Where two links of a robot arm meet, a ring is wanted to cover the gap and keep dust out.

- The gap is 0.5 wide. Take its lower edge as z = 0.
- Below it is a collar wrapped in a 1 mm PTFE strip, 113 across, from z -11.4 to -0.1. A shoulder 114 to 116 across starts at -11.5.
- Above it is a plain seat, 113 across, from z 0.5 up to a 116 shoulder at z 3.
- At most of these places the upper link turns against the lower by up to a turn either way, at 180° a second. The ring has to stay with the upper link.
- It must come off by hand for service, with no tools near the paint.
- Some oil and grease; indoors. 200 a year.

Stretch alone can hold it, so there's nothing to fasten. I part it from NBR hose, which stands oil, and 200 a year need no mould.

The free bore is 111.1 mm and the seat is 113 mm, so the ring sits stretched by 1.7 %. It grips the bare seat of the upper link and slides on the PTFE strip of the lower one, which has far less friction. It lies on 6.9 mm of strip but only 2.5 mm of seat, so the seat needs over 2.8 times the strip's friction. Dry, with about 0.8 against 0.15, it has 5 times, and that keeps the ring with the upper link when the joint turns. On a greasy seat it may slip, so wipe the seat clean and dry before the ring goes on. To take it off it only has to open over the 116 mm shoulder, a stretch of 4.4 %.

It is 10 mm wide, from the upper shoulder at z 3 down to z -7. That bridges the gap and leaves 4.5 mm to the lower shoulder, so it doesn't rub there. Fitted, it is 116.7 mm outside, nearly flush with the links. For that its free outside is 114.8 mm, a wall of 1.85 mm. Parted at 116.7 mm, with a wall of 2.8 mm, the ring would be 118.5 mm outside when fitted, and stand 1.3 mm proud of a 116 mm link.

CAD program (OpenSCAD, mm):

```openscad
// Large flat ring.

$fn = 360;

outside = 116;
band = 111;
lip = 3;
ring = 10;
SLIDE_RING_T = 1;
STRETCH = 0.02;
eps = 0.01;

ring_seat = band / 2 + SLIDE_RING_T;

// A plain ring from z0 to z1.
module plain_ring(outside, bore, z0, z1) {
    translate([0, 0, z0])
        difference() {
            cylinder(d = outside, h = z1 - z0);
            translate([0, 0, -eps])
                cylinder(d = bore, h = z1 - z0 + 2 * eps);
        }
}

// Drawn free, as it is parted; stretched on to its seat, it is 0.7 wider than the links
module flat_ring() {
    seat = 2 * ring_seat;
    bore = max(round(seat * (1 - STRETCH) * 10) / 10, band + 0.1);
    plain_ring(outside + 0.7 - (seat - bore), bore, lip - ring, lip);
}

flat_ring();
```
